- Purpose: the stem of a hand key that tightens a 100 mm lathe-type chuck.
- Socket: 8 mm square, its floor 39.5 mm from the chuck's axis and its mouth 47 mm. The chuck's rim is at 50 mm.
- Handle: a round crossbar, 120 mm long, ground to 7.03 mm in the middle. It must stay put without screws.
- Fingers need at least 30 mm between crossbar and rim.
- A coil spring of 0.8 mm wire, 11.46 mm inside and about 24 mm long when free, grips the stem behind the square. It pushes the key out of the socket when it is let go, and needs a shoulder to push from.
- Torque: 25 N m, with both hands, many times a day.
- It gets dropped and lies among chips.
- 1,000 a year.

The square decides the material. At 7.8 mm, with 0.2 mm of play in the socket, 25 N m gives 25,000 / (0.208 x 7.8³) = 253 MPa of shear. Hardened 42CrMo4 carries that and resists rounding at the corners.

The stem is turned to 14 mm, and its square milled 12.5 mm long, so it reaches the socket's floor before the neck meets the rim. The neck is 11.5 mm, slightly over the spring's bore, so the close turns grip it. The step up to 14 mm is the shoulder that the spring pushes from.

The crossbar's hole is 7 mm, ground after hardening, and the bar is pressed in with 0.03 mm of interference. It sits 10 mm from the butt of the 61 mm stem, which puts its axis about 40 mm outside the chuck's rim. Blackening keeps off rust.

The part in OpenSCAD (millimetres):

```openscad
// Key shank: z runs from its butt to its square, whose end (z = 61) lies 39.5 mm from the chuck's axis when it is on the socket's floor.

$fn = 96;

EDGE = 0.5;  // usual chamfer and lead-in
SHANK_D = 14;
SHANK_L = 37;
KEY_NECK_D = 11.5;
KEY_NECK_END = 48.5;
KEY_LENGTH = 61;
KEY_SQUARE = 7.8;
BAR_D = 7;
BAR_Z = 10;

// The section of the turned shape, as [radius, z].
KEY_OUTLINE = [
    [SHANK_D / 2 - 1, 0],
    [SHANK_D / 2, 1],
    [SHANK_D / 2, SHANK_L - EDGE],
    [SHANK_D / 2 - EDGE, SHANK_L],
    [KEY_NECK_D / 2, SHANK_L],
    [KEY_NECK_D / 2, KEY_LENGTH - 1],
    [KEY_NECK_D / 2 - 1, KEY_LENGTH]
];

module shank() {
    difference() {
        rotate_extrude()
            polygon(concat([[0, 0]], KEY_OUTLINE, [[0, KEY_LENGTH]]));

        // square
        translate([0, 0, KEY_NECK_END])
            linear_extrude(KEY_LENGTH)
                difference() {
                    circle(SHANK_D);
                    square(KEY_SQUARE, center = true);
                }

        // bar hole
        translate([0, 0, BAR_Z])
            rotate([0, 90, 0])
                cylinder(d = BAR_D, h = 2 * SHANK_D, center = true);
    }
}

shank();
```
